Moving table of a linear-motor stage. One design serves both axes of an XY pair: 20 a year. Datum: table centre, x across, y along travel, in mm.

- Below: four guide blocks, 27 wide, at (±51, ±28), each with M3 threads 3.5 deep on 20 x 15. The left pair sets the direction.
- Below: a magnet track, 216 long, x −5 to 35; M4 threads at x 31, y ±20 and ±90.
- A stop dog hangs through at x −28.5: shank 13 x 28, flange 13 x 52 x 5, M4 screws at y ±20. It takes 3.6 kN along y.
- On one side: a bonded scale, 190 x 10, at x 65 on the lower table and at x −65 on the upper.
- Above, the other stage: M5 at (±50, ±40.5), 4 mm dowels at (±58, 28.5).
- Or above, a tooling plate: M5 at (10, ±67) and (−42, ±67), dowels at (−12, ±67).
- Load above: 150 N. Nothing may stand proud on top.

The lower motor has to move both tables, so I mill them from 6061-T6: 130 x 216 x 13 mm weighs about 1 kg, where steel would weigh nearly 3.

A rib underneath, 2 mm wide and 1.5 mm high, lies against the inner sides of the left blocks and sets the table's direction. Screw heads are sunk 6 mm. That leaves 7 mm under them, so an M3 x 10 enters a block by 3 mm.

The dog's flange drops into a 5.5 mm pocket. Its shank passes a slot with only 0.1 mm of play lengthwise, so the slot's end takes the push, and the screws only keep the dog from tilting: 3,600 N on about 8 x 7.5 mm is 60 N/mm² on average.

Both hole patterns for the piece above are in every table, which saves a second part. Dowel holes are 0.02 mm under size for a press fit. The finish is anodised.

The part in FreeCAD (millimetres):

```python
"""Stage table."""

import FreeCAD as App
import Part
from FreeCAD import Vector

CLEARANCE = {2.5: 2.9, 3: 3.4, 4: 4.5, 5: 5.5, 6: 6.6, 8: 9, 10: 11}
COUNTERBORE = {2.5: 5, 3: 6.5, 4: 8, 5: 10, 6: 11}
HEAD_X = (-89, 45)  # middles of the two nests on the tooling plate, which hold the workpieces
STAGE_W = 130
TABLE_L = 216
TABLE_T = 13
RAIL_X = 51
BLOCK_SPOTS = [(x, y) for x in (-RAIL_X, RAIL_X) for y in (-28, 28)]  # they stay on the rails when a bumper is crushed
BLOCK_W, BLOCK_HOLES = 27, [(x, y) for x in (-10, 10) for y in (-7.5, 7.5)]  # MGN12C
RIB_W, RIB_H = 2, 1.5  # the table's datum against its left blocks
TRACK_SCREWS = [(31, y) for y in (-90, -20, 20, 90)]
MOUNT_X = 40.5
MOUNTS = {axis: [(x, y) for x in (-MOUNT_X, MOUNT_X) for y in rows] for axis, rows in (("y", (-100, 0, 100)), ("x", (-50, 50)))}
LANE_X = -28.5
DOG_W = 13
DOG_L = 28
DOG_FLANGE_L = 52
DOG_SCREWS = (-20, 20)
STAGE_DOWELS = [(LANE_X, y) for y in (-58, 58)]  # they set X square to Y
TABLE_SINK, DOG_SINK = 6, 5.5
NEST_Y = 16
NEST_HOLE_X = 22
PLATE_DOWEL = 4
PRESS = 0.02
PLATE_SCREWS = [(x + NEST_HOLE_X, NEST_Y + y) for x in HEAD_X for y in (-26, 26)]  # under the nests
PLATE_DOWELS = [(x + NEST_HOLE_X, NEST_Y - 4) for x in HEAD_X]


def pad(w, d, r, z0, z1, spot=(0, 0)):
    """A boss or pocket with round corners."""
    x, y = spot
    body = Part.makeBox(w, d, z1 - z0, Vector(x - w / 2, y - d / 2, z0))
    corners = [e for e in body.Edges if abs(e.CenterOfMass.z - (z0 + z1) / 2) < 1e-4]
    return body.makeFillet(r, corners)


def drilled(d, depth, spots):
    """Cutters for holes that go down from the table's top."""
    return [Part.makeCylinder(d / 2, depth, Vector(x, y, TABLE_T - depth)) for x, y in spots]


def counterbored(m, depth, sink, spots):
    return drilled(CLEARANCE[m], depth, spots) + drilled(COUNTERBORE[m], sink, spots)


TABLE_BLOCK_SCREWS = [(x + dx, y + dy) for x, y in BLOCK_SPOTS for dx, dy in BLOCK_HOLES]


def crosswise(spots, sense=1):
    """Holes of the piece above, as the table that lies across under it has them: the tooling plate is turned left on its table, the upper base right."""
    return [(-sense * y, sense * x) for x, y in spots]


def make_stage_table():
    datum = BLOCK_W / 2 - RAIL_X
    piece = pad(STAGE_W, TABLE_L, 2, 0, TABLE_T)
    rib = Part.makeBox(RIB_W, TABLE_L, RIB_H, Vector(datum, -TABLE_L / 2, -RIB_H))
    piece = piece.fuse(rib).removeSplitter()
    piece = piece.cut(pad(DOG_W + 0.4, DOG_FLANGE_L + 0.4, 2.5, TABLE_T - DOG_SINK, TABLE_T, (LANE_X, 0)))
    piece = piece.cut(pad(DOG_W + 0.2, DOG_L + 0.1, 2.5, 0, TABLE_T, (LANE_X, 0)))  # the slot's ends bear the dog's blow
    holes = counterbored(3, TABLE_T, TABLE_SINK, TABLE_BLOCK_SCREWS)
    holes += counterbored(4, TABLE_T, TABLE_SINK, TRACK_SCREWS)
    holes += drilled(4, TABLE_T, [(LANE_X, y) for y in DOG_SCREWS])
    holes += drilled(5, TABLE_T, crosswise(PLATE_SCREWS) + crosswise(MOUNTS["x"], -1))
    holes += drilled(PLATE_DOWEL - PRESS, TABLE_T, crosswise(PLATE_DOWELS) + crosswise(STAGE_DOWELS, -1))
    return piece.cut(holes).removeSplitter()


result = make_stage_table()
Part.show(result)
```
